Inside a box-shaped rover body, this piece joins an end wall to the floor or the lid along a 366 mm edge between the side walls. Take the middle of that inside corner as datum. M4 screws come through the 2 mm end wall at 0, ±86.5 and ±173 mm along the edge, 10 mm from the floor or lid. More come through the floor (2 mm) or lid (1.5 mm) at 0 and ±86.5 mm, 10 mm from the end wall. Nobody can reach behind to hold a nut. Along each side wall lies an angle, 20 mm wide and 4 mm thick on the floor or lid, which stops 4.5 mm short of the end wall. Most of the screws are 6 mm long. Eight pieces are needed a year.

Two walls at right angles call for an angle, and at eight a year standard 20 x 20 x 4 mm extruded aluminium, sawn to length, is the cheapest way to get one. The 4 mm leg is thick enough to tap M4 directly: a 6 mm screw through a 2 mm wall fills the whole thread, and no nuts are needed.

I saw it to 365 mm, which leaves 0.5 mm at each end between the side walls. There are five threads in the upright leg and three in the flat one, drilled in a jig.

The flat leg would hit the side angles. At each end I mill it away over 22 mm, up to 4.2 mm from the heel. That leaves 0.3 mm to the ends of the side angles, and the upright leg still runs the full length to its outer screws.

CAD program (CadQuery, mm):

```python
"""Short rail."""

import cadquery as cq

WIDTH = 370
PANEL = 2
RAIL, RAIL_T, RAIL_GAUGE = 20, 4, 10  # angle along the top and bottom edges
EDGE = PANEL + RAIL_GAUGE
SHORT_RAIL = WIDTH - 2 * PANEL - 1
SCREW_Y = [(k / 4 - 0.5) * (WIDTH - 2 * EDGE) for k in range(5)]


def rail(length, upright_holes, flat_holes):
    """An angle along x with its heel on the axis, tapped M4."""
    angle = (
        cq.Workplane("YZ")
        .polyline([(0, 0), (RAIL, 0), (RAIL, RAIL_T), (RAIL_T, RAIL_T), (RAIL_T, RAIL), (0, RAIL)])
        .close()
        .extrude(length / 2, both=True)
    )
    upright = cq.Workplane("XZ").pushPoints([(x, RAIL_GAUGE) for x in upright_holes]).circle(4 / 2).extrude(-RAIL_T)
    flat = cq.Workplane("XY").pushPoints([(x, RAIL_GAUGE) for x in flat_holes]).circle(4 / 2).extrude(RAIL_T)
    return angle.cut(upright).cut(flat)


# room for the long rails
room = (
    cq.Workplane("XY")
    .pushPoints([(-SHORT_RAIL / 2, RAIL_T + 0.2), (SHORT_RAIL / 2, RAIL_T + 0.2)])
    .box(2 * RAIL + 4, RAIL, RAIL_T, centered=(True, False, False))
)

result = rail(SHORT_RAIL, SCREW_Y, SCREW_Y[1:-1]).cut(room)
```
